This hollow shaft turns both arms of a vacuum wafer robot. Heights are from the upper bearing's top face.

- Bearings 60 x 78 x 10 lie at 0 to −10 and −116 to −126. A nut M58 x 1.5, 8 high, tightens the lower one from below.
- A magnetic fluid seal on Ø60 fills −10.1 to −35.1; its flux closes through the shaft.
- The drive's clamp collar, bore 36, reaches from −167 up to −140, with two opposed set screws at −147.5.
- The link sits at +25: bore Ø60 x 2, chamfered 0.5, and eight M5 on Ø72, whose screws are drilled through as vents.
- Inside turns a second shaft, tail Ø26. Its bearings and seal, Ø52, stand from +19 to −20 and float 0.2 each way under an M55 x 1 retainer, 7 high. Its Ø48 nut hangs 7 lower.

The lift lowers the head through a Ø96 bore. Peak torque is 127 N m. Vacuum above the seal, air below, up to 80 °C. 300 a year.

The seal's flux has to close through this shaft, so it is of 17-4PH, which is magnetic and resists corrosion. It is turned and bored from both ends, then ground, because journal, tail, spigot and inner seat must run true to each other.

The Ø52 seat inside the Ø60 journal leaves a 4 mm wall. The seat is 39.4 long for a stack of 39, which gives the 0.2 float each way. The retainer tightens on a shoulder at +19.2 and never squeezes the bearings.

The M58 thread is smaller than the journal, so it passes the seal's tips without touching them. Grooves at the journal's shoulder and the inner seat's floor let the wheel run out. The spigot's root has none: the 0.5 chamfer of the link's bore clears the corner that the wheel leaves there.

The tail is Ø36 with a Ø27 bore, and has two flats 1 deep for the set screws. Counted there as a Ø34 tube, it sees 127,000 x 17 / 79,000 = 27 MPa.

The Ø86 head passes the Ø96 bore with 5 mm a side. Its eight M5 holes are blind, and their air leaves through the drilled screws.

The model, in CadQuery:

```python
"""Outer shaft. The turn axis; its polished head is the hub under the links."""

import math
import cadquery as cq

FIT = 0.04
CLOSE = 0.02
NIP = 0.2  # the spigot ends so far short of the floor of the link's bore, so that the link seats on the head's face
LEAD_IN, EDGE = 0.5, 0.3  # chamfers of seats and spigots; of short or thin ones, and of edges that a hand meets
RELIEF_W = 2
RELIEF_D = 0.6
PITCH = {2.5: 0.45, 3: 0.5, 4: 0.7, 5: 0.8, 6: 1, 8: 1.25, 16: 2}


def polar(radius, angle, x=0, y=0):
    return x + radius * math.cos(math.radians(angle)), y + radius * math.sin(math.radians(angle))


def circle(diameter, count, start=0, x=0, y=0):
    """Points evenly spaced on a bolt circle."""
    return [polar(diameter / 2, start + 360 * k / count, x, y) for k in range(count)]


TOP_Z = 719
TOP_T = 12
DECK_Z = TOP_Z + TOP_T
SEAT_FLOOR = 6
ADAPTER_T = 13
ADAPTER_Z = DECK_Z + SEAT_FLOOR
FLANGE_Z = ADAPTER_Z + ADAPTER_T
DISC_SEAT = 7
BELLOWS_L = 70
WELD_NECK = 4
BELLOWS_Z = FLANGE_Z + DISC_SEAT - WELD_NECK - BELLOWS_L
COLLAR_T = 12
BELLOWS_FOOT_T = 9
COLLAR_TOP = BELLOWS_Z - WELD_NECK - BELLOWS_FOOT_T
HEAD_H = 58
HEAD_TOP = COLLAR_TOP - COLLAR_T
HEAD_Z = HEAD_TOP - HEAD_H
B6812, B6808, B6804 = (60, 78, 10), (40, 52, 7), (20, 32, 7)  # bore, outside, width
HOLLOW = 27  # the actuator's bore
NOSE = 12  # an actuator's output face above its mounting face
OUTPUT_Z = (HEAD_Z + NOSE, 474, 337)  # triples are outer, middle and inner shaft
TAILS = (36, 26, 18)  # the shafts' lower ends
HUB_SCREW_Z = 16.5
FLAT_L, FLAT_DEPTH = 12, 1  # two on each tail, for the hub's set screws
POLE_H = 10
MAGNET_H = 5
SEAL_H, NUT_ROOM = 2 * POLE_H + MAGNET_H, 12
# diameter, pitch, outside, height by journal; a seal shaft's thread is the smaller, and passes the pole tips and their fluid untouched
LOCK_NUTS = {60: (58, 1.5, 74, 8), 40: (38, 1, 48, 7), 20: (19, 0.75, 28, 7), 12: (12, 1, 22, 5.4)}
RETAINER_THREADS = {52: 55, 32: 35}
RETAINER_H = 7
END_FLOAT = 0.2  # each way: its actuator locates a reach shaft, whose bearings and seal slide in their seat as the carriage warms
HUB_D, HUB_L = 86, 24
LINK_Z = (801, 821)
HUB_SPIGOT, HUB_SPIGOT_H, HUB_BOLTS = 60, 2, circle(72, 8, 22.5)
PULLEY_SEAT = 12  # the shaft heads' tops above their link's underside
SEAL_TOP = (LINK_Z[0] - HUB_L - 1, LINK_Z[0] + HUB_SPIGOT_H - RETAINER_H - 1, LINK_Z[0] + PULLEY_SEAT - RETAINER_H - 1)  # top of each upper bearing
SEAL_BEARINGS = (B6812, B6808, B6804)
HOUSING_SPIGOT = 8
HOUSING_Z = HEAD_TOP - HOUSING_SPIGOT
SEAL_BOTTOM = (HOUSING_Z, SEAL_TOP[1] - SEAL_H - 2 * B6808[2], SEAL_TOP[2] - SEAL_H - 2 * B6804[2])  # underside of each lower bearing


def tap(body, points, z, size, depth):
    """Blind tapped holes, drilled three pitches deeper than the thread."""
    at = cq.Workplane("XY", origin=(0, 0, z))
    body = body.copyWorkplane(at).pushPoints(points).hole(size, depth)
    return body.copyWorkplane(at).pushPoints(points).hole(size - PITCH[size], depth + 3 * PITCH[size])


def profile(*points):
    """Half the section of a turned piece, from diameters and heights; a third number chamfers that corner."""
    tips, line = [cq.Vector(d / 2, z) for d, z, *_ in points], []
    for point, before, tip, after in zip(points, tips[-1:] + tips, tips, tips[1:] + tips):
        line += [tip + (other - tip).normalized() * point[2] for other in (before, after)] if point[2:] else [tip]
    return cq.Workplane("XZ").polyline([(p.x, p.y) for p in line]).close()


def shoulders(bearing):
    """Diameters of a shaft's and a housing's shoulder that each touch one ring only."""
    bore, outside, _ = bearing
    step = round((outside - bore) * 0.28)
    return bore + step, outside - step


SHAFT_TOPS = [top - z for top, z in zip((LINK_Z[0] + HUB_SPIGOT_H - NIP, LINK_Z[0] + PULLEY_SEAT, LINK_Z[1] + PULLEY_SEAT), SEAL_TOP)]  # above their shoulders


def nut_thread(k):
    """A shaft's lock nut thread, and the neck in which it runs out: diameter, start, end, neck, neck's end."""
    d, pitch, _, high = LOCK_NUTS[SEAL_BEARINGS[k][0]]
    seat = SEAL_BOTTOM[k] - SEAL_TOP[k]
    return d, seat - high - 1, seat - 2.5, d - 1.6 * pitch, seat + 0.5


def retainer_thread(k):
    """The thread in a hollow shaft's top, and the groove in which it runs out above the retainer's shoulder."""
    d, seat = RETAINER_THREADS[SEAL_BEARINGS[k + 1][1]], SEAL_TOP[k + 1] + END_FLOAT - SEAL_TOP[k]
    return d, SHAFT_TOPS[k], seat + RELIEF_W, d + RELIEF_D, seat


def seat_floor(k):
    """Where the seat in a hollow shaft ends, under the next shaft's lower bearing."""
    return SEAL_BOTTOM[k + 1] - END_FLOAT - SEAL_TOP[k]


def shaft_side(k):
    """A shaft's outside from its tail to its shoulder at z = 0: tail, lock nut thread, neck, journal."""
    d, thread_start, thread_end, neck, neck_end = nut_thread(k)
    tail, end, journal, shoulder = TAILS[k] - CLOSE, OUTPUT_Z[k] + 1 - SEAL_TOP[k], SEAL_BEARINGS[k][0], shoulders(SEAL_BEARINGS[k])[0]
    return [(tail - 1, end), (tail, end + 1), (tail, thread_start), (max(d - 2, tail), thread_start), (d, thread_start + 1), (d, thread_end), (neck, thread_end), (neck, neck_end), (journal, neck_end, LEAD_IN),
            (journal, -RELIEF_W), (journal - RELIEF_D, -RELIEF_W), (journal - RELIEF_D, 0), (shoulder, 0), (shoulder, 1)]


def shaft_bore(k, through):
    """A hollow shaft's inside from its top down: the retainer's thread, the seat of the next shaft's bearings and seal, and room for its nut."""
    d, thread_start, thread_end, neck, neck_end = retainer_thread(k)
    outside, floor, lip = SEAL_BEARINGS[k + 1][1], seat_floor(k), shoulders(SEAL_BEARINGS[k + 1])[1]
    return [(d, thread_start), (d, thread_end), (neck, thread_end), (neck, neck_end), (outside + 0.8, neck_end), (outside, neck_end - 1),
            (outside, floor + RELIEF_W), (outside + RELIEF_D, floor + RELIEF_W), (outside + RELIEF_D, floor),
            (lip, floor), (lip, floor - NUT_ROOM), (through, floor - NUT_ROOM), (through, OUTPUT_Z[k] + 1 - SEAL_TOP[k])]


def flat_level(k):
    return OUTPUT_Z[k] + HUB_SCREW_Z - SEAL_TOP[k]


def tail_flats(k):
    return (
        cq.Workplane("XY", origin=(0, 0, flat_level(k)))
        .pushPoints([(TAILS[k] / 2, 0), (-TAILS[k] / 2, 0)])
        .box(2 * FLAT_DEPTH, TAILS[k], FLAT_L)
    )


face, top = HUB_L + 1, SHAFT_TOPS[0]
part = profile(
    *shaft_side(0), (HUB_D, 1, LEAD_IN), (HUB_D, face, EDGE), (HUB_SPIGOT - FIT, face), (HUB_SPIGOT - FIT, top, EDGE), *shaft_bore(0, HOLLOW)
).revolve(360, (0, 0, 0), (0, 1, 0))
part = tap(part, HUB_BOLTS, face, 5, 12.5)
part = part.cut(tail_flats(0))

result = part
```
